In a robot's roll drive, a 10 mm wide belt of 3 mm pitch comes from an 18-tooth motor pulley and must be geared down 4:1 onto a 10 mm shaft with a 3 mm key. Peak torque on this shaft is 2.3 N m. From the wheel's lower face, a 20-tooth pinion for a second belt starts 13 mm up, and that belt needs guiding at its lower edge. An M8 nut with a 16 mm washer clamps the stack from below, where a cover leaves only 3 mm. Above, the bearing housing has four screws at ±10, ±22.5 mm from the axis and an adjuster at 26 mm, all worked from below with hex keys while the wheel is in place. Production: 300 a year.

A ratio of 4:1 from 18 teeth gives 72, and so a wheel 68 mm across. The teeth are 11 mm wide for the 10 mm belt. I cut it from toothed 6061 bar and bore it true to the teeth, which saves hobbing.

A boss of 24 mm rises to 13 mm, 2 above the teeth. The pinion stands on it, and since it is wider than the pinion it also guides the second belt, so no separate flange is needed there.

The nut and washer sit in a recess 22 mm across and 5 deep; otherwise they would hit the cover. That shortens the keyed bore, but 2.3 N m is only 460 N at the key, about 85 MPa over some 4.5 mm of straight key.

Six 14 mm holes on a 47 mm circle pass the hex keys: turn the wheel until one lies under a screw or the adjuster.

CAD program (CadQuery, mm):

```python
"""Counter pulley. Its boss is the counter pinion's lower flange; the countershaft's nut lies in its underside."""

import math
import cadquery as cq

SEAT_LEAD = 0.3

BELT_PITCH = 3
PITCH_DROP = 0.38
GROOVE_W, GROOVE_DEPTH, GROOVE_R, GROOVE_TIP_R = 1.95, 1.11, 1.98, 0.28  # the S3M groove: two arcs struck from the pitch line, and rounded tips
LARGE_TEETH = 72
COUNTER_TEETH = 20
FACE_W = 11
WIDE_WHEEL_W = 21
FLANGE_LIP = 2.5


def pulley_r(teeth):
    return teeth * BELT_PITCH / math.tau - PITCH_DROP


def flange_r(teeth):
    return round(pulley_r(teeth) + FLANGE_LIP)


NUT_FLANGE_T = 6
NUT_NOSE = 12
SPLINE_SEAT_Z = 52
COUNTER_LIGHT_D, COUNTER_LIGHT_HOLES = 14, (47 / 2, 30, 360, 6)  # a key passes through them to the housing's screws and eccentric
SPLINE_END_Z = SPLINE_SEAT_Z - NUT_FLANGE_T - NUT_NOSE
FIRST_Z, SECOND_Z = 0, SPLINE_END_Z - WIDE_WHEEL_W
BEARING_BORE = 10
COUNTER_BORE = BEARING_BORE + 0.02
COUNTER_KEY = 3
NUT_RECESS = (22, 5)


def groove_side():
    """One side of a groove as (depth, half width): the floor, the flank's middle and end, and the tip radius's middle and end."""
    floor, joint = math.asin((PITCH_DROP + GROOVE_DEPTH) / GROOVE_R), math.asin((PITCH_DROP + GROOVE_TIP_R) / (GROOVE_R + GROOVE_TIP_R))
    centre = (GROOVE_R + GROOVE_TIP_R) * math.cos(joint) - GROOVE_W / 2
    flank = [(GROOVE_R * math.sin(a) - PITCH_DROP, GROOVE_R * math.cos(a) - GROOVE_W / 2) for a in (floor, (floor + joint) / 2, joint)]
    return flank + [(GROOVE_TIP_R * (1 - math.sin(a)), centre - GROOVE_TIP_R * math.cos(a)) for a in (joint / 2 + math.pi / 4, math.pi / 2)]


def groove_points(teeth, k, side):
    """That side of a pulley's k-th groove; the first groove lies on +x."""
    turns = [(pulley_r(teeth) - depth, math.tau * k / teeth + side * half / (pulley_r(teeth) - depth)) for depth, half in groove_side()]
    return [(r * math.cos(turn), r * math.sin(turn)) for r, turn in turns]


def pulley_plan(teeth):
    """The outline of an S3M pulley."""
    r = pulley_r(teeth)
    plan = cq.Workplane("XY").moveTo(*groove_points(teeth, 0, -1)[-1])
    for k in range(teeth):
        left, right, following = groove_points(teeth, k, -1), groove_points(teeth, k, 1), groove_points(teeth, (k + 1) % teeth, -1)
        land = math.tau * (k + 0.5) / teeth
        plan = (
            plan.threePointArc(left[3], left[2])
            .threePointArc(left[1], left[0])
            .lineTo(*right[0])
            .threePointArc(right[1], right[2])
            .threePointArc(right[3], right[4])
            .threePointArc((r * math.cos(land), r * math.sin(land)), following[-1])
        )
    return plan.close()


top = SECOND_Z - FIRST_Z
boss = cq.Workplane("XY").circle(flange_r(COUNTER_TEETH)).extrude(top)
keyway = cq.Workplane("XY").box((COUNTER_BORE + COUNTER_KEY) / 2, COUNTER_KEY, top, centered=(False, True, False))

result = (
    pulley_plan(LARGE_TEETH)
    .extrude(FACE_W)
    .union(boss)
    .faces(">Z")
    .workplane(origin=(0, 0, top))
    .cskHole(COUNTER_BORE, COUNTER_BORE + 2 * SEAT_LEAD, 90)
    .cut(keyway)
    .faces("<Z")
    .workplane(origin=(0, 0, 0))
    .hole(*NUT_RECESS)
    .faces("<Z")
    .workplane(origin=(0, 0, 0))
    .polarArray(*COUNTER_LIGHT_HOLES)
    .hole(COUNTER_LIGHT_D)
)
```
